Staff must read the lamps inside a test machine's electronics box with its lid shut. This is the box's rear side, 600 mm wide outside; it stands on the floor, and the lid closes on it 250 mm up. Heights are from the floor, sideways positions from the middle.

- Outside, an aluminium angle stands 20 mm above the floor, with 4.5 mm holes for M4 at height 10, at 0, ±135 and ±270.
- The two side panels are bonded to its inner face, at the ends.
- Three motor drivers, 110 g each, hang inside at -179, -117 and -55, each by two M4 screws at heights 69 and 131.
- Eight rocker switches snap in at height 203, at -169, -141, -113, -85, -32, -4, 24 and 52. Each needs an upright opening 12.9 x 19.2, and its barbs grip 3 mm behind its flange.
- Three lid hinges are glued along the top.

Indoors, with 20 K of temperature change. One a year.

The wall has to be clear, bond to its neighbours and take many openings. Acrylic does all three: solvent cement joins it to the side panels, and a laser cuts outline, holes and switch openings in one go, with clear edges and no tooling. The laser leaves stress in those edges, and they craze where the cement reaches them, so the cut wall is annealed for two hours at 80 °C and cooled slowly before it is bonded; so are the side panels if they are laser-cut.

The switches' barbs ask for 3 mm, and that is thick enough for the light drivers. The sheet is 600 x 250 mm. Between neighbouring switch openings 15 mm of material is left.

Acrylic grows more with heat than the aluminium angle. Over 20 K the outermost screws shift by 270 mm × 47 × 10⁻⁶ × 20 = 0.25 mm. The 4.5 mm holes leave that much round an M4 screw, and the angle's holes leave as much again, so the wall isn't pulled until it cracks.

The drivers' six holes are 4.5 mm too, for screws with nuts, as threads in 3 mm acrylic would strip.

The model, in build123d:

```python
"""Rear wall, drawn flat: x runs sideways from the middle, y upward from 5 mm below the floor, z outward from the inner face."""

from collections import namedtuple
from build123d import *

BOX_W = 600
BOX_H = 255
PANEL_T = 3
ANGLE_T = 3
FLOOR_T = 2
WALL_SCREWS_Y = range(-270, 271, 135)
WALL_SCREW_Z = 15
SWITCHES_Y, SWITCH_Z = [y + 28 * k for y in (-169, -32) for k in range(4)], 208
BRIDGES_Y, BRIDGE_Z = (-179, -117, -55), 105
Z = Vector(0, 0, 1)
CUT, STAND = Mode.SUBTRACT, (Align.CENTER, Align.CENTER, Align.MIN)
PITCH = {2: 0.4, 3: 0.5, 4: 0.7, 5: 0.8, 6: 1, 8: 1.25}
CLEAR = {2: 2.4, 3: 3.4, 4: 4.5, 5: 5.5, 6: 6.6}
LEAD_IN = 0.3
Holes = namedtuple("Holes", "at way d depth kind through sink", defaults=("drill", True, 0))


def both(v):
    return -v, v


def grid(us, vs):
    return [(u, v) for u in us for v in vs]


def on_z(z, points):
    return [(u, v, z) for u, v in points]


def seat(at, axis, x=None):
    """The place at a point with its z along an axis."""
    return Location(Plane(origin=at, z_dir=axis, x_dir=x))


def block(x, y, z, mode=Mode.ADD):
    with Locations((min(x), min(y), min(z))):
        Box(abs(x[1] - x[0]), abs(y[1] - y[0]), abs(z[1] - z[0]), align=Align.MIN, mode=mode)


def rod(d, at, way, length, mode=Mode.ADD):
    with Locations(*[seat(p, way) for p in (at if isinstance(at, list) else [at])]):
        Cylinder(d / 2, length, align=STAND, mode=mode)


def cut(*patterns):
    """Makes each pattern of holes in the piece that is being built."""
    for h in patterns:
        rod(h.d, h.at, h.way, h.depth, CUT)
        if h.kind == "tap" and not h.through:
            rod(h.d - PITCH[h.d], h.at, h.way, h.depth + 3 * PITCH[h.d], CUT)
        if mouth := h.sink or (h.d + 2 * LEAD_IN) * (h.kind in ("ream", "bore")):
            with Locations(*[seat(p, h.way) for p in h.at]):
                Cone(mouth / 2, h.d / 2 - 0.1, (mouth - h.d) / 2 + 0.1, align=STAND, mode=CUT)


FLOOR_Z = ANGLE_T + FLOOR_T
BRIDGE_SCREWS = [(y, BRIDGE_Z + z) for y in BRIDGES_Y for z in both(31)]
SWITCH_HOLE = (12.9, 19.2)
rear = True

with BuildPart() as wall:
    block(both(BOX_W / 2), (FLOOR_Z, BOX_H), (0, PANEL_T))
    if rear:
        cut(Holes(on_z(0, grid(WALL_SCREWS_Y, [WALL_SCREW_Z]) + BRIDGE_SCREWS), Z, CLEAR[4], PANEL_T))
        with Locations(*grid(SWITCHES_Y, [SWITCH_Z])):
            Box(*SWITCH_HOLE, PANEL_T, align=STAND, mode=CUT)

result = wall.part
```
